This panel closes the left side of a floor-scrubbing robot, over its drive wheel and a battery that is withdrawn sideways, so it must come off for service. Lengths are from the drive axle, heights from the floor. The body's side is 236 mm from the middle at a height of 62 mm and leans inward by 2 degrees. The front cover's edge lies 216 mm ahead, the rear cover's 106 mm behind. Above is a seam that rises from 512 to 564 mm. Frame faces take M4 screws 230 mm from the middle (175 ahead and 0, height 165) and 187 mm from the middle (170 ahead and 60 behind, height 470). Moving parts need the space below 174 mm from 75 mm behind the axle, and below 110 mm from 40 mm behind it, where the squeegee's end guard swings forward. A 2 mm coloured inlay covers most of the face above 196 mm. Trolleys and wet mops knock it; 1,000 a year.

A large light cover with deep screw wells is a job for moulded ABS, 3 mm thick. The mould opens sideways, and the wells have 1.5 degrees of draft.

The panel stands 6.5 mm proud of the body and laps the edges of both covers by about 2.5 mm, which hides the joints. A gap of 0.9 mm keeps it from rubbing. Its top reaches about 7.5 mm above the seam.

Four wells, 11 mm wide at the bottom, bring the screws to the frame. The upper two are about 36 mm deep, because the frame lies far inside the body there. Four screws are all that holds the panel when the battery must come out.

The lower edge is 62 mm high beside the wheel. From 5 to 70 mm behind the axle it climbs to 174 mm and leaves the moving parts free.

The inlay lies flush in a 2 mm pocket with a 14 mm border. The front edge has a notch 40 mm long, and a flat land under the lower edge takes the gate.

The part in CadQuery (millimetres):

```python
"""Left panel."""

import math
import cadquery as cq

WALL = 3
SKIRT_Z, HEM_Z = 62, 174  # lower edge of bumper and side panels; lower edge of the shells
HULL_HALF = 236
LEAN = 2
SEAM_Y = -358
SEAM_Z = 490
SEAM_RISE = 9
PANEL_T = 2
PANEL_GAP, PANEL_PROUD, PANEL_Y, PANEL_ABOVE_SEAM, PANEL_BORDER, INLAY_Z = 0.9, 6.5, (-219, 109), 8, 14, 196
PANEL_NOTCH_Z, PANEL_NOTCH_H = (365, 405), 2.4  # a finger notch in the front rim
PANEL_GATE_Y, PANEL_GATE_Z, PANEL_GATE = -40, SKIRT_Z + 0.3, (12, 2.2)  # a flat land under the lower edge takes the gate
PANEL_CUTAWAY_Y = (5, 70)  # the lower edge rises here to clear the squeegee
PANEL_LOW_CUPS, PANEL_HIGH_CUPS = [(-175, 165), (0, 165)], [(-170, 470), (60, 470)]
BASE_HALF = 230
UPRIGHT_X = 187
FAR = 900


def tan(degrees):
    return math.tan(math.radians(degrees))


def mid(pair):
    return (pair[0] + pair[1]) / 2


def span(pair):
    return abs(pair[1] - pair[0])


def shape(points, corner, grow):
    """A polygon, grown all round, with rounded corners."""
    wire = cq.Wire.makePolygon([cq.Vector(u, v, 0) for u, v in points], close=True)
    wire = wire.offset2D(grow, "intersection")[0]
    return wire.fillet2D(corner, wire.Vertices())


def lofted(*wires):
    return cq.Workplane(obj=cq.Solid.makeLoft(list(wires), True))


def seam_z(y):
    return SEAM_Z + (y - SEAM_Y) * tan(SEAM_RISE)


def cup(foot, inset, d=11):
    """The well of a cover screw, grown by inset; foot is where the cover bears on the frame."""
    x, y, z = foot
    r = (d + 1.5 * inset) / 2
    start = cq.Vector(x + WALL - inset, y, z)
    return cq.Workplane(obj=cq.Solid.makeCone(r, r + 70 * tan(1.5), 70, start, cq.Vector(1, 0, 0)))


def panel_plane(out):
    """A plane that leans with the hull's side, out beyond it: y along, height up."""
    return cq.Plane(
        origin=(HULL_HALF + out + SKIRT_Z * tan(LEAN), 0, 0),
        xDir=(0, 1, 0),
        normal=(1, 0, tan(LEAN)),
    )


PANEL_TOP = [(y, seam_z(y) + PANEL_ABOVE_SEAM) for y in reversed(PANEL_Y)]
PANEL_CORNERS = [
    (PANEL_Y[0], SKIRT_Z),
    (PANEL_CUTAWAY_Y[0], SKIRT_Z),
    (PANEL_CUTAWAY_Y[1], HEM_Z),
    (PANEL_Y[1], HEM_Z),
    *PANEL_TOP,
]
PANEL_CUPS = [(BASE_HALF, y, z) for y, z in PANEL_LOW_CUPS] + [(UPRIGHT_X, y, z) for y, z in PANEL_HIGH_CUPS]


def inlay_outline(out, grow):
    corners = [(PANEL_Y[0], INLAY_Z - PANEL_BORDER), (PANEL_Y[1], INLAY_Z - PANEL_BORDER), *PANEL_TOP]
    return shape(corners, 8 + grow, grow - PANEL_BORDER).moved(cq.Location(panel_plane(out)))


def pillow(inset):
    """The raised shape of the side panel."""
    rows = ((-4, -0.4 + inset), (PANEL_PROUD - 3 - 0.4 * inset, 1 + inset), (PANEL_PROUD - inset, 4 + 0.6 * inset))
    return lofted(
        *(shape(PANEL_CORNERS, 10 - within, -within).moved(cq.Location(panel_plane(out))) for out, within in rows)
    )


def side_skin(inset):
    pocket = lofted(
        inlay_outline(PANEL_PROUD - PANEL_T - inset, inset),
        inlay_outline(PANEL_PROUD + 1, inset + 0.5),
    )
    return pillow(inset).cut(pocket)


def panel_notch():
    return lofted(
        *(
            cq.Workplane(panel_plane(out))
            .center(PANEL_Y[0], mid(PANEL_NOTCH_Z))
            .rect(14 + 2 * grow, span(PANEL_NOTCH_Z) + 2 * grow)
            .val()
            for out, grow in ((0, 1), (PANEL_GAP + PANEL_NOTCH_H, 0))
        )
    )


behind = cq.Workplane(panel_plane(PANEL_GAP)).rect(2 * FAR, 2 * FAR).extrude(-50)
gate = (
    cq.Workplane(panel_plane(PANEL_GAP))
    .center(PANEL_GATE_Y, PANEL_GATE_Z + 1)
    .rect(PANEL_GATE[0], 2)
    .extrude(PANEL_GATE[1])
)
cup_limit = (
    cq.Workplane(panel_plane(PANEL_PROUD - 2.5))
    .center(0, FAR / 2)
    .rect(2 * FAR, FAR)
    .extrude(-FAR)
)

panel = side_skin(0).cut(side_skin(WALL)).cut(behind).cut(panel_notch()).union(gate)

for foot in PANEL_CUPS:
    screw_hole = cq.Workplane("YZ", origin=foot).circle(4.5 / 2).extrude(WALL)
    panel = panel.union(cup(foot, WALL).intersect(cup_limit)).cut(cup(foot, 0)).cut(screw_hole)

result = panel
```
